Each thruster of a small underwater vehicle needs a fairing over the front of its motor base. 3,000 a year.
- Seat: the base's flat front face, 40 mm across.
- Fixing points: two bosses in that face, 13.5 mm from the axis and opposite each other, for 2.9 × 9.5 mm tapping screws with heads 5.5 mm across, driven from the front.
- The motor's cable leaves through a slot in that face, 6.8 mm wide and a quarter turn from the bosses. In a level thruster, slot and bosses stand 45° from the vertical.
- Inside, a collar 12 mm across turns with the shaft, which ends 8 mm ahead of the seat.
- The space floods. Trapped air must escape, also when the thruster stands with its nose down.
- Water flows past in both directions; the fairing carries no other load.
- Sea water, 100 m deep.

With 3,000 a year and a curved shell, this is a moulding. Polycarbonate is tough enough for knocks, and as the space floods, depth puts no load on the 2 mm wall.

The outside is a pointed arch, 26 mm long, which leaves the seat at the full 40 mm with 2° of draft, so there is no step in the flow and the part leaves its mould. Two columns inside carry the screws. Each is bored from the front for the head and keeps a 3 mm floor under it, so the screw reaches 6.5 mm into the base. The columns stay about 2.4 mm clear of the turning collar.

Two half-round notches in the rim, a quarter turn from the screws, let air out. They lie at the seat, which is the highest place when the nose points down. With the thruster level, a bubble of less than 1 cm³ can stay above them.

The part in build123d (millimetres):

```python
"""Nose cone. Its axis is z: the seat lies at z = -37, and the tip points down to z = -63."""

from math import cos, radians, sin, tan
from build123d import *

HUB_R, SHELL = 20, 2
BASE_Z = (-37, -23)
LEAD_ANGLE = 45
NOSE_SCREW_R, NOSE_TIP_Z, NOSE_VENT_D = 13.5, -63, 5


def polar(radius, angle):
    return radius * cos(radians(angle)), radius * sin(radians(angle))


def ring(radius, count, start=0, centre=(0, 0)):
    spots = [polar(radius, start + 360 * k / count) for k in range(count)]
    return [(centre[0] + u, centre[1] + v) for u, v in spots]


def facing(point, way):
    return Plane(origin=point, z_dir=way).location


def rod(points, way, d, length, mode=Mode.ADD):
    with Locations(*[facing(p, way) for p in points]):
        Cylinder(d / 2, length, align=(Align.CENTER, Align.CENTER, Align.MIN), mode=mode)


def drilled(points, way, d, depth):
    rod(points, way, d, depth, Mode.SUBTRACT)


def through(spots, d):
    drilled([(u, v, -100) for u, v in spots], UP, d, 200)


def at_height(spots, z):
    return [(u, v, z) for u, v in spots]


def pin(points, d, height, draft, mode=Mode.ADD):
    """An upright boss or cored hole, d across at its lower end and wider above by the draft angle."""
    with Locations(*points):
        Cone(d / 2, d / 2 + height * tan(radians(draft)), height, align=(Align.CENTER, Align.CENTER, Align.MIN), mode=mode)


UP = (0, 0, 1)
NOSE_SCREWS = ring(NOSE_SCREW_R, 2, LEAD_ANGLE + 90)


def radial(angle, radius, z):
    """A point at this angle and radius from the axis, and the way inward from it."""
    return (*polar(radius, angle), z), (*polar(-1, angle), 0)


def ogive(radius, base, tip):
    """Half section of a pointed cone that leaves its base with two degrees of draft."""
    with BuildSketch(Plane.XZ) as section:
        with BuildLine():
            TangentArc((radius, base), (0.8, tip), tangent=(-0.035, 1 if tip > base else -1))
            Polyline((0.8, tip), (0, tip), (0, base), (radius, base))
        make_face()
    return section.sketch


def nose_vents():
    """Two half-round notches in the rim let the air out."""
    with BuildPart() as vents:
        point, inward = radial(LEAD_ANGLE, HUB_R + 2, BASE_Z[0] + 0.3)
        rod([point], inward, NOSE_VENT_D, 2 * (HUB_R + 2))
    return vents.part


base = BASE_Z[0]
with BuildPart() as room:
    revolve(ogive(HUB_R - SHELL, base, NOSE_TIP_Z + SHELL), Axis.Z)
    pin(at_height(NOSE_SCREWS, base - 26), 10.6, 26, -0.7, Mode.SUBTRACT)
with BuildPart() as cone:
    revolve(ogive(HUB_R, base, NOSE_TIP_Z), Axis.Z)
    add([room.part, nose_vents()], mode=Mode.SUBTRACT)
    pin(at_height(NOSE_SCREWS, base - 26), 6.8, 23, -0.7, Mode.SUBTRACT)
    through(NOSE_SCREWS, 3.2)

result = cone.part
```
